Customers connect our vacuum pump with hose of 12 mm bore, at the inlet and at the outlet. Design the fitting that joins the hose to the pump head; we use 3,000 a year.

The head's port is measured from its outer face. It begins with a smooth bore of 17.4 mm, 5 mm deep, whose mouth widens to 18.8 mm. A G3/8 thread follows, to a depth of 14 mm. An O-ring of 14.7 × 1.5 mm seals in the smooth bore.

The hose is pushed on by hand with up to 80 N and must stay on without slipping, under vacuum or at 1 bar gauge. The pump draws 60 L/min of free air. Water, ethanol and dilute acid pass through as vapour and as liquid. The room is at 5 to 40 °C.

Every face is round about one axis, so the nipple is turned from rod and needs no mould. PVDF withstands the vapours, and it is stiffer than PTFE, so thread and hose crest keep their shape.

The hose slides over a tip of 11.5 mm, smaller than its bore, then over a crest of 13.4 mm. That stretches it by 1.4/12 = 12%. Behind the crest the stem drops to 12.5 mm, so the hose closes in and holds. The stem is 26 mm long.

The 8 mm bore passes 60 L/min at 0.001 m³/s / 50 mm² = 20 m/s, and leaves 2.25 mm of wall in the stem.

At the port end the spigot is 13 mm long, 1 mm less than the thread's depth, so the 24 mm collar meets the head before the spigot bottoms. The O-ring lies in a neck of 15 mm. In the 17.4 mm bore it has 1.2 mm of room, a squeeze of 20%.

The part in CadQuery (millimetres):

```python
"""Hose nipple."""

import cadquery as cq

NIPPLE_BORE = 8
G38 = 16.66
NECK_D = 15
NECK_L = 2.5
SPIGOT_L = 13
LAND_D, LAND_L = 17.1, 2.5  # the land sets the O-ring below the port's widened mouth, which is 1.2 deep
PORT_SINK = LAND_L + NECK_L
COLLAR_D, COLLAR_L, STEM_D, STEM_L, CREST_D = 24, 10, 12.5, 26, 13.4  # bead for hose of 12 mm bore
TIP = COLLAR_L + STEM_L
NIPPLE_COLLAR = [(COLLAR_D / 2, 0), (COLLAR_D / 2, COLLAR_L - 2), (COLLAR_D / 2 - 2, COLLAR_L)]
NIPPLE_STEM = [(STEM_D / 2, COLLAR_L), (STEM_D / 2, TIP - 9), (CREST_D / 2, TIP - 7), (CREST_D / 2, TIP - 4), (STEM_D / 2 - 0.5, TIP)]


def turned(*profile):
    """A solid of revolution about z from (radius, z) corners."""
    return cq.Workplane("XZ").polyline(profile).close().revolve(360, (0, 0), (0, 1))


def spigot(bore):
    """The G3/8 end of a fitting, from its bore outward to the shoulder at z = 0; the O-ring sits in the neck."""
    return [(bore / 2, -SPIGOT_L), (G38 / 2 - 1, -SPIGOT_L), (G38 / 2, 1 - SPIGOT_L), (G38 / 2, -PORT_SINK - 0.5),
            (NECK_D / 2, -PORT_SINK), (NECK_D / 2, -LAND_L), (LAND_D / 2, -LAND_L), (LAND_D / 2, 0)]


result = turned(*spigot(NIPPLE_BORE), *NIPPLE_COLLAR, *NIPPLE_STEM, (NIPPLE_BORE / 2, TIP))
```
